A robot finger has three segments; this is the second. Datum: its root joint (y), x to the fingertip, z to the back of the finger.
- Root joint: the first segment's tongue, 6.4 mm wide and 6.2 in radius, with a 3 x 14 pin in two 3 x 7 x 3 bearings. That segment's shoulder stands 7.3 mm behind the axis. Travel 0 to 90°, with a firm stop when straight.
- Tip joint: parallel, at x 28. The fingertip's fork is 7 mm wide and 6.8 in radius, on an equal pin. Its heel reaches 7.3 mm behind the axis and stops on this segment when straight. Travel 0 to 68°.
- Lines of 0.6 mm: the curl tendon ends here on the palm side, with up to 35 N at stall. The straightening cord passes along the back. A third line comes from the back of the first segment and must reach the palm side of the tip, so that the tip bends with this joint.
- Finger width: 16 mm at most.
- 160 a year.

Three lines run through a piece smaller than a thumb joint, one of them crossing from back to front. Sintered PA12 can have such passages; only the bearing seats and the pin hole are reamed afterwards.

The root is a fork 15 mm wide. Each cheek is 4 mm thick: 3 mm of bearing and a 1 mm lip that keeps it from moving inward. A heel on the back reaches to the first segment's shoulder and stops the joint when the finger is straight.

The far end narrows to a 6.4 mm tongue, slit for the lines. Inside the slit a hub guides the cord at the back. The third line, which bends the tip, runs between this hub and a small bar. The bar keeps it from lifting away from the pin as the tip bends; led outside the bar, it would have too long a lever, and the tip would follow only about half as far as the root joint.

The ways are 1.6 mm wide. On the palm side a wider pocket takes the curl tendon's knot. A slanted hole carries the third line from z 3 to z -4.1. Near the tongue a 4 mm band closes the ways and keeps the lines in.

The model, in build123d:

```python
"""Middle phalanx."""

import math
from build123d import *

BOTH = (-1, 1)
GAP = 0.5  # between prints that turn on each other
TIGHT = 0.05  # on the diameter, where pins, bearings and splines are pressed into prints
LEAD_IN = 0.4
FINGER_BEARING = (3, 7, 3)  # 683
TENDON_D = 0.6
FINGER_LINKS = (45, 28, 22)
FINGER_W, FORK_W, TONGUE_W = 15, 7, 6.4
FORK_R, TONGUE_R, FORK_DEPTH = 6.8, 6.2, 8
PULLEY_R = 3.2
PALM_WAY = 4.4
TENDON_WAY = 1.6
CURL_SLANT = [(7, 0, 0.6), (20, 0, -4.2)]  # takes the curl tendon back to the palm side
JOINT_BAR = (-2.5, -4.9)
BAR_D = 1.6
HEEL, BAND, SIDE_KNOT = (5.8, 5.6), (4, 0.7), 5.5  # half width and height of the heel that stops a joint when straight; band on the back
PIN_D = 3
CROSSING = [(11, 0, 3), (19, 0, -4.1)]
SKETCH_ON = {"x": Plane.YZ, "y": Plane.XZ, "z": Plane.XY}
ALONG = {"x": (1, 0, 0), "y": (0, 1, 0), "z": (0, 0, 1)}


def cut(*tools):
    add(list(tools), mode=Mode.SUBTRACT)


def seat(at, z_dir, x_dir=None):
    """A place with its Z along z_dir."""
    return Location(Plane(at, x_dir=x_dir, z_dir=z_dir))


def level(axis, height):
    return Plane(Vector(ALONG[axis]) * height, SKETCH_ON[axis].x_dir, SKETCH_ON[axis].z_dir)


def block(x0, x1, y0, y1, z0, z1):
    return Solid.make_box(abs(x1 - x0), abs(y1 - y0), abs(z1 - z0), Plane((min(x0, x1), min(y0, y1), min(z0, z1))))


def rod(d, start, end):
    way = Vector(end) - Vector(start)
    return Solid.make_cylinder(d / 2, way.length, Plane(start, z_dir=way))


def disc(axis, d, a, b, at=(0, 0)):
    """A cylinder along an axis from a to b; at holds the other two coordinates."""
    start = level(axis, a).from_local_coords(tuple(at))
    return rod(d, start, start + Vector(ALONG[axis]) * (b - a))


def prism(axis, outline, a, b, radius=0):
    """An outline in the other two coordinates, with round corners, extruded from a to b."""
    with BuildPart() as part:
        with BuildSketch(level(axis, min(a, b))) as sketch:
            Polygon(*outline, align=None)
            if radius:
                fillet(sketch.vertices(), radius)
        extrude(amount=abs(b - a), dir=ALONG[axis])
    return part.part


def pad(axis, u0, u1, v0, v1, a, b, radius):
    return prism(axis, [(u0, v0), (u1, v0), (u1, v1), (u0, v1)], a, b, radius)


def lobe(axis, p, r, q, s, a, b):
    """Two circles, of radius r at p and s at q, with their tangents, extruded from a to b."""
    heading, opening = math.atan2(q[1] - p[1], q[0] - p[0]), math.acos((r - s) / math.dist(p, q))
    on = lambda c, radius, turn: (c[0] + radius * math.cos(heading + turn), c[1] + radius * math.sin(heading + turn))
    with BuildPart() as part:
        with BuildSketch(level(axis, min(a, b))):
            with BuildLine():
                ThreePointArc(on(p, r, opening), on(p, r, math.pi), on(p, r, -opening))
                Line(on(p, r, -opening), on(q, s, -opening))
                ThreePointArc(on(q, s, -opening), on(q, s, 0), on(q, s, opening))
                Line(on(q, s, opening), on(p, r, opening))
            make_face()
        extrude(amount=abs(b - a), dir=ALONG[axis])
    return part.part


def turned(axis, profile):
    """A profile of (radius, place along the axis), revolved."""
    plane = {"x": Plane.YX, "y": Plane.XY, "z": Plane.XZ}[axis].rotated(tuple(40 * v for v in ALONG[axis]))
    with BuildPart() as part:
        with BuildSketch(plane):
            Polygon(*profile, align=None)
        revolve(axis=Axis((0, 0, 0), ALONG[axis]))
    return part.part


def bore(place, d, depth):
    """A blind hole down from place, with a lead-in."""
    r = d / 2
    return place * turned("z", [(0, 0.1), (r + LEAD_IN, 0.1), (r, 0.1 - LEAD_IN), (r, -depth), (0, -depth)])


def bearing_seats(axis):
    """For the two ball bearings of a finger fork: pressed on their pin, they are kept in by the lips between them."""
    ways = [Vector(ALONG[axis]) * s for s in BOTH]
    return [disc(axis, 5.4, -10, 10), *[bore(seat(way * FINGER_W / 2, way), FINGER_BEARING[1] - TIGHT, FINGER_BEARING[2]) for way in ways]]


def tendon_groove(x, outline, hub, bar):
    """The slit in a tongue whose pin stands at x, less its hub and its bar; and the pin's hole."""
    keep = [disc("y", 2 * hub - TENDON_D, -2, 2), disc("y", BAR_D, -2, 2, bar)]
    return [Pos(x, 0, 0) * outline.cut(*keep), bore(seat((x, TONGUE_W / 2, 0), (0, 1, 0)), PIN_D - TIGHT, 10)]


def finger_blank(end, radius):
    with BuildPart() as part:
        add(lobe("y", (0, 0), FORK_R, (end, 0), radius, -FINGER_W / 2, FINGER_W / 2))
        fillet(part.edges().filter_by(Axis.Y, reverse=True), 2.2)
        add(pad("y", -FORK_R - GAP, 0, 0.5, HEEL[1], -HEEL[0], HEEL[0], 0.6))
        cut(block(-10, FORK_DEPTH, -FORK_W / 2, FORK_W / 2, -10, 10), *bearing_seats("y"))
    return part.part


length = FINGER_LINKS[1]
first = False
crossed_cord = True

shoulder, way = length - FORK_R - GAP, TENDON_WAY / 2
band, rise = BAND
with BuildPart() as part:
    add([finger_blank(length, TONGUE_R), pad("x", 0.2 - FINGER_W / 2, FINGER_W / 2 - 0.2, 0, TONGUE_R + rise, shoulder - band, shoulder, 2.2)])
    cut(*[block(shoulder, length + 10, s * TONGUE_W / 2, s * 10, -10, 10) for s in BOTH],
        *tendon_groove(length, block(-6.7, 8, -way, way, -8, 8), PULLEY_R, JOINT_BAR))
    for s, z in ((1, PULLEY_R), (-1, PALM_WAY)):
        cut(block(0, length - 5, -way, way, s * (z - way), s * (z + way)),
            block(0 if first and s > 0 else FORK_DEPTH + 5, shoulder - band, -1.3, 1.3, s * (z - way), s * 10))
    if first:
        cut(*[disc("z", TENDON_WAY, -10, 10, (FORK_DEPTH + 3, s * SIDE_KNOT)) for s in BOTH])  # the knuckle tendons are knotted here
        cut(rod(TENDON_WAY - 0.1, *CURL_SLANT))
    if crossed_cord:
        cut(rod(TENDON_WAY - 0.1, *CROSSING))

result = part.part
```
